This part carries a depth camera on a turntable 48 mm across. The turntable's top is z = 0 and its axis the centre, with y rearward. A metal U bracket stands on it, 25 mm over its ears along x, 18 wide and 11.5 high, with holes for M3 at y ±5, 7.5 mm up; its nuts lie inside the ears, where no spanner fits once all is together. The camera's foot, 60 x 57 mm, must rest 26 mm up and has an M6 thread 5.5 deep on the turning axis, for an M6x12 screw with a 10 mm head. Camera and foot weigh 300 g. The pan servo can twist with 2 N m. It is an indoor product, 200 a year.

Legs, a widening top and pockets from three sides would take several set-ups on a mill, and 200 a year don't pay for a mould. Printed in nylon powder, the shape needs no supports.

Two legs, 9.25 x 18 mm, stand outside the bracket's ears, and their outer corners stay within the turntable's edge. They end 0.3 mm above it. The M3 screws have 0.2 mm of play downward in the bracket's 3.4 mm holes and as much in the legs', 0.4 mm in all, so the legs can settle on the turntable before the screws are tight. That lowers the camera by 0.3 mm and does no harm, as legs and turntable turn together. The M3 screws' heads sink into pockets 4 mm deep. The space between the legs is 25.5 mm, 0.5 more than the bracket. Printing can miss by 0.3 mm and bending by 0.2, so with a space of just the bracket's own 25 mm many pairs would not go together. The screws draw the ears out against the legs, by 0.25 mm each.

Above the bracket the block widens to a top 42 mm long, which steadies the camera's foot. The M6 screw comes from below. Its pocket, 11 mm across and 7 deep, leaves 7 mm of nylon under the foot, so 5 of the screw's 12 mm enter the thread and it cannot bottom.

Inside, two low ribs hang 0.2 mm above the nuts' flats. They keep the nuts from turning while the screws are tightened from outside.

CAD program (FreeCAD, mm):

```python
"""Camera cradle."""

import FreeCAD as App
import Part
from FreeCAD import Vector

SIDES = (1, -1)
CLEARANCE = {2.5: 2.9, 3: 3.4, 4: 4.5, 5: 5.5, 6: 6.6, 8: 9}
POST_FLATS = {3: 5.5, 4: 7}
DECK_T = 2
YOKE_X, YOKE_W, YOKE_H, YOKE_SCREW_Z = 12.5, 18, 11.5, 7.5
CRADLE_X, CRADLE_H, CRADLE_Y = 22, 26, (-20, 22)
LEG_X = YOKE_X + 0.25  # the legs' inner faces, with room for errors of printing and bending


def drill(points, way, diameter, depth):
    """Tools for holes that start at the points and go along way."""
    return [Part.makeCylinder(diameter / 2, depth, Vector(*p), Vector(*way)) for p in points]


YOKE_SCREWS = [(s * 5, YOKE_SCREW_Z) for s in SIDES]

leg, waist, shoulder = YOKE_W / 2, YOKE_H + 0.5, CRADLE_H - 4

outline = [(-leg, waist), (leg, waist), (CRADLE_Y[1], shoulder + 2), (CRADLE_Y[1], CRADLE_H), (CRADLE_Y[0], CRADLE_H), (CRADLE_Y[0], shoulder - 1)]
points = [Vector(1 - CRADLE_X, y, z) for y, z in outline]
body = Part.Face(Part.makePolygon(points + points[:1])).extrude(Vector(2 * (CRADLE_X - 1), 0, 0))

pieces = []
leg_w = CRADLE_X - LEG_X
for s in SIDES:
    x = s * (LEG_X + CRADLE_X) / 2
    post = Part.makeBox(leg_w, YOKE_W, CRADLE_H - 2, Vector(x - leg_w / 2, -leg, 0.3))
    upright = [e for e in post.Edges if e.BoundBox.ZLength > 1]
    pieces.append(post.makeFillet(1, upright))

rib_h = waist - YOKE_SCREW_Z - POST_FLATS[3] / 2 - 0.2
for s in SIDES:  # ribs keep the yoke's nuts from turning
    x = s * (YOKE_X - DECK_T - 1.5)
    pieces.append(Part.makeBox(2.4, YOKE_W, rib_h, Vector(x - 1.2, -leg, waist - rib_h)))

cradle = body.multiFuse(pieces).removeSplitter()

holes = []
for s in SIDES:
    screws = [(s * CRADLE_X, y, z) for y, z in YOKE_SCREWS]
    holes += drill(screws, (-s, 0, 0), CLEARANCE[3], CRADLE_X - YOKE_X)
    holes += drill(screws, (-s, 0, 0), 6, 4)
holes += drill([(0, 0, CRADLE_H)], (0, 0, -1), CLEARANCE[6], CRADLE_H)  # the camera's M6 tripod screw
holes += drill([(0, 0, waist)], (0, 0, 1), 11, 7)

for hole in holes:
    cradle = cradle.cut(hole)

result = cradle.removeSplitter()
Part.show(result)
```
